Each arm of a drone ends in a motor pod, and this plate carries the motor in it. Datum: the motor's axis, with the arm toward −x; mm.
- Motor, on four standoffs 20 mm long and 7 mm across flats: four M4 screws on a 35 mm circle, at 45° to the arm. It pulls or, on inverted pods, pushes square to the plate with up to 80 N, and needs cooling air through the plate.
- Speed controller: two M3 screws at (−36, ±17), into tapped holes in its heat sink.
- Arm clamps: M3 bolts at (−54, ±21) and (−90, ±21).
- Pod shell, up to 48.5 mm from the axis and 51 mm at its nose: M3-size screws at (44, ±17) and (−25, ±36). The plate must cover its edge.
- Keep it light; it is at the arm's tip.
- Outdoors, in drizzle.
- 180 a year.

The motor hangs 54 mm beyond the nearer clamp bolts, so the plate works as a short cantilever. If it carried everything alone, 80 N × 54 mm on about 50 mm of net width and 2 mm of thickness would give 130 MPa. That suits aluminium 7075-T6 and would be too much for a plastic laminate this thin. Metal also spreads heat from the controller's heat sink.

A flat part with many holes is laser-cut, then deburred and anodised.

The outline follows the shell 1 mm outside it and narrows to 52 mm at the clamps, through 15 mm hollow curves that avoid a notch. A 23 mm centre hole and five 18 mm holes on a 33 mm radius feed air to the motor, with at least 3.7 mm of metal left beside each M4 hole. A slot between the two pairs of clamp bolts saves mass.

The model, in build123d:

```python
"""Motor plate."""

import math
from build123d import *

CLEAR = {3: 3.4, 4: 4.5}  # clearance holes, ISO 273
POD_T = 2
POD_R = 48.5
POD_NOSE = 51
POD_NECK = (-96, 26)
POD_BOSSES = [(x, s * y) for x, y in ((44, 17), (-25, 36)) for s in (-1, 1)]
CLAMP_X = (-54, -90)
CLAMP_BOLT = 21
ESC_X = -36  # speed controller
ESC_HOLES = [(0, -17), (0, 17)]
BASE_CIRCLE = 35  # four M4
LOW = (Align.CENTER, Align.CENTER, Align.MIN)


def sin(degrees):
    return math.sin(math.radians(degrees))


def cos(degrees):
    return math.cos(math.radians(degrees))


def turned_by(point, degrees):
    return (point[0] * cos(degrees) - point[1] * sin(degrees), point[0] * sin(degrees) + point[1] * cos(degrees))


def circle_of(diameter, count, start=45):
    return [turned_by((diameter / 2, 0), start + 360 * k / count) for k in range(count)]


def posts(d, points, z0, z1, mode=Mode.ADD):
    with Locations(*[(x, y, min(z0, z1)) for x, y in points]):
        Cylinder(d / 2, abs(z1 - z0), align=LOW, mode=mode)


def holes(d, points, z0, z1):
    posts(d, points, z0, z1, Mode.SUBTRACT)


def face_of(corners):
    """A face from corners, each one point or the three points of an arc, joined by straight lines."""
    edges = [Edge.make_three_point_arc(*c) for c in corners if len(c) == 3]
    edges += [Edge.make_line(a[-1], b[0]) for a, b in zip(corners, corners[1:] + corners[:1]) if (a[-1] - b[0]).length > 1e-6]
    face = Face(Wire.combine(edges)[0])
    return face if face.normal_at().Z > 0 else -face


def belted(circles):
    """The outline that runs anticlockwise round circles (x, y, r) on their tangents; a negative r is a hollow corner."""
    normals = []
    for (x0, y0, r0), (x1, y1, r1) in zip(circles, circles[1:] + circles[:1]):
        normals.append(math.degrees(math.atan2(y1 - y0, x1 - x0) - math.acos((r0 - r1) / math.hypot(x1 - x0, y1 - y0))))
    corners = []
    for (x, y, r), start, end in zip(circles, normals[-1:] + normals[:-1], normals):
        sweep = (end - start) % 360 if r > 0 else -((start - end) % 360)
        corners.append([Vector(x + r * cos(start + sweep * f), y + r * sin(start + sweep * f)) for f in ((0, 0.5, 1) if r else (0,))])
    return face_of(corners)


CLAMP_HOLES = [(x, y) for x in CLAMP_X for y in (-CLAMP_BOLT, CLAMP_BOLT)]
BASE_HOLES = circle_of(BASE_CIRCLE, 4)


def pod_plate_outline():
    half = [(POD_NOSE - 5, 17, 6), (0, 0, POD_R + 1), (-62, POD_NECK[1] + 15, -15), (POD_NECK[0] + 4, POD_NECK[1] - 4, 4)]
    with BuildSketch() as outline:
        add(belted(half + [(x, -y, r) for x, y, r in half[::-1]]))
        with Locations((sum(CLAMP_X) / 2, 0)):
            SlotOverall(24, 14, rotation=90, mode=Mode.SUBTRACT)
        with Locations(*POD_BOSSES, *CLAMP_HOLES):
            Circle(CLEAR[3] / 2, mode=Mode.SUBTRACT)
    return outline.sketch


with BuildPart() as plate:
    extrude(pod_plate_outline(), POD_T)
    holes(BASE_CIRCLE - 12, [(0, 0)], 0, POD_T)
    holes(CLEAR[4], BASE_HOLES, 0, POD_T)
    holes(CLEAR[3], [(ESC_X + x, y) for x, y in ESC_HOLES], 0, POD_T)
    holes(18, [turned_by((33, 0), a) for a in (-90, -45, 0, 45, 90)], 0, POD_T)  # cooling air

result = plate.part
```
